When the cord of an artificial child's hand goes slack, each digit must swing open by itself about its knuckle, through up to 90 degrees, and this spring does it. It sits round a 4 mm bush in a slot 5.9 mm wide and 6.4 mm across, with room for a straight leg up to 7 mm long in the digit and another in the palm, and the legs point 10 degrees off a straight line when the digit is 10 degrees from open. A digit weighs about 6 g, centred 30 mm from the knuckle, and drags a cord, so at least 4 N mm is wanted when open; more than 20 N mm when shut would waste the child's effort, and the 1,000 made a year must resist sweat.

Weight alone asks for 0.06 N × 30 mm = 1.8 N mm, and the cord's drag the rest. The difficulty is to keep the torque low after another 90 degrees of winding, so the spring needs many turns. Eight turns of 0.6 mm wire on a 5.1 mm mean diameter give about 0.16 N mm a degree. Wound 33 degrees when open, the spring gives about 5 N mm; at 123 degrees, shut, it gives 19 to 20 N mm.

The wire then works at about 1000 MPa, which hard-drawn stainless 301 bears, and it needs no plating against sweat. The coil is 5.6 mm wide in the 5.9 mm slot. Closing the digit winds it tighter, and its bore shrinks from 4.5 to about 4.4 mm, still clear of the bush. Both legs are 6 mm long and lie tangent to the coil's back. The spring is wound from straight wire without a dedicated tool. The program draws it as fitted, with the digit 10 degrees from open and the spring already wound 43 degrees. It must be made to its free shape: 7.9 turns of 5.2 mm mean diameter, with the legs 33 degrees off a straight line toward the back of the hand. Made as drawn, it would go slack 10 degrees before the digit is open.

CAD program (CadQuery, mm):

```python
"""Knuckle spring."""

import math
import cadquery as cq

WIRE, COIL_R, DRAWN = 0.6, 2.55, 10
SPRING_TURNS, SPRING_GAP, SPRING_LEG = 8, 0.02, 6


def coil_half_width(wire, drawn):
    return (wire + SPRING_GAP) * (SPRING_TURNS + drawn / 360) / 2


def turned(x, y, z, degrees):
    """The point (x, y, z) turned about Y."""
    a = math.radians(degrees)
    return cq.Vector(x * math.cos(a) + z * math.sin(a), y, z * math.cos(a) - x * math.sin(a))


def return_spring(wire_d, r, drawn):
    """A torsion spring about Y, drawn as fitted and already wound by 43 degrees, not in its free shape. One leg lies along +X in the moving link; closing the hand winds it tighter."""
    wrap, half = 360 * SPRING_TURNS + drawn, coil_half_width(wire_d, drawn)
    steps = round(wrap / 30)
    coil = [turned(0, half * (2 * k / steps - 1), r, wrap * (k / steps - 1)) for k in range(steps + 1)]
    fixed_leg = [turned(-x, -half, r, -drawn) for x in range(SPRING_LEG, 0, -1)]
    moving_leg = [cq.Vector(x, half, r) for x in range(1, SPRING_LEG + 1)]
    wire = cq.Edge.makeSpline([*fixed_leg, *coil, *moving_leg])
    cuts = [wire.paramAt(k / 4) for k in range(5)]
    path = cq.Wire.assembleEdges([wire.trim(a, b) for a, b in zip(cuts, cuts[1:])])
    return (
        cq.Workplane(cq.Plane(origin=wire.startPoint(), normal=wire.tangentAt(0)))
        .circle(wire_d / 2)
        .sweep(path, transition="transformed")
    )


result = return_spring(WIRE, COIL_R, DRAWN)
```
